The upright torso of a reception robot is a loop, open at left and right. You design its rear outer cover. Distances run backward from the neck's axis, heights from the floor.

A front cover of the same outline meets it in the plane through the neck's axis. The frame's tubes, 110 mm apart, reach 192 mm back, and cables need some 15 mm behind them. At the top a neck of 75 mm radius comes out. At the bottom a frame foot 220 mm wide reaches 95 mm back. Screws from the frame hold the cover by four bosses bonded inside it.

A touchscreen hangs on the frame, centred at 1,051 mm; its 88 mm wide bracket passes through the cover at about 965 mm, and its leads, 69.5 mm to each side, at about 1,043 mm. A stop button needs a 22.3 mm hole at 848 mm.

Room: 380 mm wide, 230 mm back, from 375 to 1,165 mm high. White; 500 a year.

The cover is 352 mm wide and over 750 mm high, without ribs. At 500 a year I vacuum-form it in ABS, designed at 3 mm, then trim it on a mill and paint it. As the front cover has the same outline, one forming tool makes both, and only the trimming differs.

The skin bulges to 214 mm in the middle and falls to about 200 towards the sides. That leaves some 17 mm behind the tubes at mid height for cables. Its top and bottom run to the seam with 1.5 degrees of draft, so it leaves the tool.

- Neck opening: 76 mm radius.
- Bottom notch: 224 × 108 mm, round the frame's foot.
- Screen opening: 150 × 170 mm with 15 mm corners, wide enough for bracket and leads. It is centred at 1,023 mm, lower than the screen, to clear the bracket.
- Stop button: 22.3 mm hole at 848 mm.

Each half stops 0.2 mm short of the middle, for an even seam.

The part in FreeCAD (millimetres):

```python
"""Rear shell. Formed on the front shell's tool and turned round on the robot."""

import math
import FreeCAD as App
import Part
from FreeCAD import Vector

WALL = 3  # vacuum-formed ABS
TORSO_HALF, TORSO_MID, TORSO_DRAFT = 176, 770, 1.5
TORSO_CROWN, TORSO_RIM, TORSO_ROLL = (214, 388, 1151, 2.6, 3.05), (200, 405, 1130, 2.35, 2.75), 5
LOOP_STATIONS = (0, 36, 68, 96, 120, 139, 154, 166, 176, 184)
SEAM = 0.4
NECK_OPENING_R = 76
BOTTOM_NOTCH = (224, 108)
SCREEN_AT = (199, 1051)
SCREEN_OPENING = (150, 170)
STOP_Z, STOP_HOLE = 848, 22.3  # IEC 60947-5-1 panel hole


def sin(degrees):
    return math.sin(math.radians(degrees))


def cos(degrees):
    return math.cos(math.radians(degrees))


def tan(degrees):
    return math.tan(math.radians(degrees))


def block(x, y, z):
    """A box between three pairs of coordinates."""
    return Part.makeBox(x[1] - x[0], y[1] - y[0], z[1] - z[0], Vector(x[0], y[0], z[0]))


def spline(points, start, finish):
    """A cubic spline through evenly timed points, from 0 to 1, with these end derivatives."""
    n = len(points) - 1
    factors, slopes = [0.0], [start * (1 / n)]
    for k in range(1, n):
        factor = 1 / (4 - factors[-1])
        slopes.append(((points[k + 1] - points[k - 1]) * 3 - slopes[-1]) * factor)
        factors.append(factor)
    slopes.append(finish * (1 / n))
    for k in range(n - 1, 0, -1):
        slopes[k] = slopes[k] - slopes[k + 1] * factors[k]

    after = [p + s * (1 / 3) for p, s in zip(points, slopes)]
    before = [p - s * (1 / 3) for p, s in zip(points, slopes)]
    poles = [points[0], after[0]]
    poles += [after[k] * 2 - before[k + 1] for k in range(1, n)]
    poles += [before[n], points[n]]
    curve = Part.BSplineCurve()
    curve.buildFromPolesMultsKnots(poles, [4] + [1] * (n - 1) + [4], [k / n for k in range(n + 1)], False, 3)
    return curve.toShape()


FRONT = Vector(0, -1, 0)  # looks toward -y


def loop_point(row, x, angle, draft):
    """A point of a loop; angle 90 is its top, 0 its front and -90 its bottom."""
    half, low, high, above, below = row
    power, height = (above, high - TORSO_MID) if sin(angle) > 0 else (below, TORSO_MID - low)
    r = (abs(cos(angle)) ** power + abs(sin(angle)) ** power) ** (-1 / power)
    y = half * r * cos(angle)
    return Vector(x, -y, TORSO_MID + (height - y * tan(draft)) * r * sin(angle))


def torso_row(x):
    t = abs(x) / TORSO_HALF
    half, low, high, above, below = (a + (b - a) * t * t for a, b in zip(TORSO_CROWN, TORSO_RIM))
    roll = TORSO_ROLL * t**10
    return half - roll, low + roll, high - roll, above, below


def torso_point(x, angle):
    return loop_point(torso_row(x), x, angle, TORSO_DRAFT)


def behind(skin, x, angle, depth):
    """The point in the same section that lies depth inside that skin."""
    along = skin(x + 0.1, angle) - skin(x - 0.1, angle)
    around = skin(x, angle + 0.1) - skin(x, angle - 0.1)
    inward = along.cross(around).normalize() * -1
    inward = Vector(0, inward.y, inward.z)
    return skin(x, angle) + inward * (depth / inward.dot(inward))


def torso_body(depth=0.0):
    """The front half of the torso, depth under its skin; it runs on a little past the seam."""
    past, sections = 14 + depth, []
    for x in sorted({way * x for x in LOOP_STATIONS for way in (-1, 1)}):
        points = [behind(torso_point, x, 90 - 7.5 * k, depth) for k in range(25)]
        ways = [Vector(0, way, -tan(TORSO_DRAFT)) for way in (-1, 1)]
        top, bottom = points[0] - ways[0] * past, points[-1] + ways[1] * past
        skin = spline(points, *[way * (math.pi * -points[12].y) for way in ways])
        sections.append(Part.Wire([
            skin,
            Part.makeLine(points[-1], bottom),
            Part.makeLine(bottom, top),
            Part.makeLine(top, points[0]),
        ]))
    return Part.makeLoft(sections, True, False, False, 8)


def torso_shell():
    """What both shells share: the formed half, open for the neck and for the frame's foot."""
    shell = torso_body().common(block((-TORSO_HALF, TORSO_HALF), (-300, -SEAM / 2), (300, 1200)))
    shell = shell.cut(torso_body(WALL))
    shell = shell.cut(Part.makeCylinder(NECK_OPENING_R, 100, Vector(0, 0, 1100)))
    return shell.cut(block((-BOTTOM_NOTCH[0] / 2, BOTTOM_NOTCH[0] / 2), (-BOTTOM_NOTCH[1], 10), (350, 450)))


def rear_openings(depth):
    width, height = SCREEN_OPENING
    middle = SCREEN_AT[1] - 28
    screen = block((-width / 2, width / 2), (-depth, 0), (middle - height / 2, middle + height / 2))
    corners = [e for e in screen.Edges if abs(e.Length - depth) < 1e-3]
    screen = screen.makeFillet(15, corners)
    stop = Part.makeCylinder(STOP_HOLE / 2, depth, Vector(0, 0, STOP_Z), FRONT)
    return screen, stop


shell = torso_shell()
for opening in rear_openings(300):
    shell = shell.cut(opening)

result = shell
Part.show(result)
```
